The figure of a waiter robot seems to hold its tray in its hands, but a steel tube inside each arm does the work. This part is the visible forearm and hand. Distances run forward from the robot's upright centre line, heights from the forearm's axis.
- Elbow: a hollow shell with an opening 56.3 mm across in its 3 mm front wall, whose outer face is at 42 mm.
- Tube: 20 mm square, 5 mm below the axis, ending at 320 mm. The forearm slides on over it from the front.
- Two 10 mm posts rise from the tube at 164 and 303 mm and carry the tray.
- A sheet-metal carrier lies above from 148 mm on, its underside at 26 mm. The tray ends at 421 mm and should hide the fingertips from above.
- A cable leaves the tube's front end and turns up to the carrier.
- Knocks from chairs and hands; no tray load.
- 600 a year, white like the upper arms, torso and head; the elbow is red.

Since the tube takes the tray, this is only a skin, but guests see it close up and chairs hit it. I mould forearm and mitt in one hollow piece by rotational moulding. There's no joint along the arm, only the mould's parting line, which is sanded flush before painting. The tools are affordable at 600 a year. PA6 at 3 mm is tough, and it takes paint and adhesive once primed.

At the elbow it's 55.2 mm across and starts at 36 mm, so it enters the elbow by 6 mm. The moulded end can stray by about 1%: drawn 56 mm across, it could come out at 56.56 mm and wouldn't enter the 56.3 mm opening. At 55.2 mm it comes out at 55.75 mm at most. That leaves 0.3 to 0.8 mm all round, for a gap-filling adhesive. It thins toward the wrist and widens to a mitt about 64 mm across. The tip closes at 372 mm, well under the tray. Under the carrier the top stays at about 25 mm or less, which keeps the two apart.

Three holes are cut in the top afterwards. Two of 10.3 mm let the posts through with room for adhesive. One of 22 mm, at 333 mm, lies just ahead of the tube's mouth, so the cable can be fished out.

The model, in build123d:

```python
"""Forearm. Forearm and mitt in one, along z, with x up."""

import math
from build123d import *

WALL = 3
ELBOW_FRONT = -42
SLEEVE_IN = 6
FOREARM_R = 27.6  # the moulded end strays by 1%, and must still enter the elbow's opening of 56.3
FOREARM = [(26, -FOREARM_R, FOREARM_R, FOREARM_R, 0, 2, 2), (48, -FOREARM_R, FOREARM_R, FOREARM_R, 0, 2, 2), (150, -28, 25, 27, -1, 2.1, 2.1),
           (240, -27, 18, 25, -4, 2.2, 2.2), (285, -28, 19, 30, -4, 2.3, 2.3), (322, -27, 20, 32, -4, 2.3, 2.3), (352, -22, 14, 25, -4, 2.1, 2.1),
           (367, -14, 6, 14, -4, 2, 2), (372, -6, -2, 3, -4, 2, 2)]
TRAY_SCREW_X = (-303, -164)
LEAD_X = -333  # the leads leave the mitts under the tray, by a hole that shows the mouth of the arm's tube
FOREARM_HOLES = [(TRAY_SCREW_X[0], 10.3), (TRAY_SCREW_X[1], 10.3), (LEAD_X, 22)]
BOTTOM = (Align.CENTER, Align.CENTER, Align.MIN)
CUT = Mode.SUBTRACT


def faired(rows):
    """A smooth curve through the rows: a function from 0..1 to a row."""
    steps = [math.hypot(b[0] - a[0], max(abs(v - u) for u, v in zip(a[1:4], b[1:4]))) for a, b in zip(rows, rows[1:])]
    rates = [[(v - u) / h for u, v in zip(a, b)] for a, b, h in zip(rows, rows[1:], steps)]
    slopes = [*rates, rates[-1]]
    for k in [*range(1, len(steps))] * 20:
        g, h = steps[k - 1], steps[k]
        slopes[k] = [(h * (3 * p - a) + g * (3 * q - b)) / (2 * (g + h)) if p or q else 0 for p, q, a, b in zip(rates[k - 1], rates[k], slopes[k - 1], slopes[k + 1])]

    def row(v):
        s, k = v * sum(steps), 0
        while k < len(steps) - 1 and s > steps[k]:
            s, k = s - steps[k], k + 1
        t, h = s / steps[k], steps[k]
        return [(1 + 2 * t) * (1 - t) ** 2 * a + t * (1 - t) ** 2 * h * p + t * t * (3 - 2 * t) * b + t * t * (t - 1) * h * q
                for a, b, p, q in zip(rows[k], rows[k + 1], slopes[k], slopes[k + 1])]
    return row


def sculpted(rows, depth=0.0, rings=36, spokes=32):
    """The body lofted along z through the rows, or the one that lies depth under its surface."""
    row = faired(rows)

    def point(turn, v):
        z, front, back, half, widest, *fullness = row(v)
        c, s = math.cos(turn), math.sin(turn)
        n = fullness[c > 0]
        r = (abs(c) ** n + abs(s) ** n) ** (-1 / n)
        return Vector(widest + r * c * (back - widest if c > 0 else widest - front), r * s * half, z)

    def sunk(turn, v):
        outward = (point(turn + 0.01, v) - point(turn - 0.01, v)).cross(point(turn, v + 0.002) - point(turn, v - 0.002))
        return point(turn, v) - outward.normalized() * depth

    sections = []
    for k in range(rings + 1):
        ring = [sunk(math.tau * i / spokes, k / rings) for i in range(spokes)]
        if k in (0, rings):
            ring = [Vector(p.X, p.Y, sum(q.Z for q in ring) / spokes) for p in ring]
        sections.append(Wire([Edge.make_spline(ring, periodic=True, parameters=list(range(spokes + 1)))]))
    return Solid.make_loft(sections)


def between(x=(-2000, 2000), y=(-2000, 2000), z=(-2000, 2000)):
    """All that lies between these planes: it trims a lofted body to its flats."""
    return Solid.make_box(x[1] - x[0], y[1] - y[0], z[1] - z[0], Plane((x[0], y[0], z[0])))


def facing(at, way):
    """A place whose z points that way, with its x level."""
    level = Vector(0, 0, 1).cross(Vector(way))
    return Plane(at, x_dir=level if level.length > 1e-6 else (1, 0, 0), z_dir=way).location


with BuildPart() as arm:
    add(sculpted(FOREARM, rings=48, spokes=24) & between(z=(-ELBOW_FRONT - SLEEVE_IN, 500)))
    add(sculpted(FOREARM, WALL, rings=48, spokes=24), mode=CUT)
    for x, d in FOREARM_HOLES:  # tray posts and sensor leads
        with Locations(facing((0, 0, -x), (1, 0, 0))):
            Cylinder(d / 2, 40, align=BOTTOM, mode=CUT)

result = arm.part
```
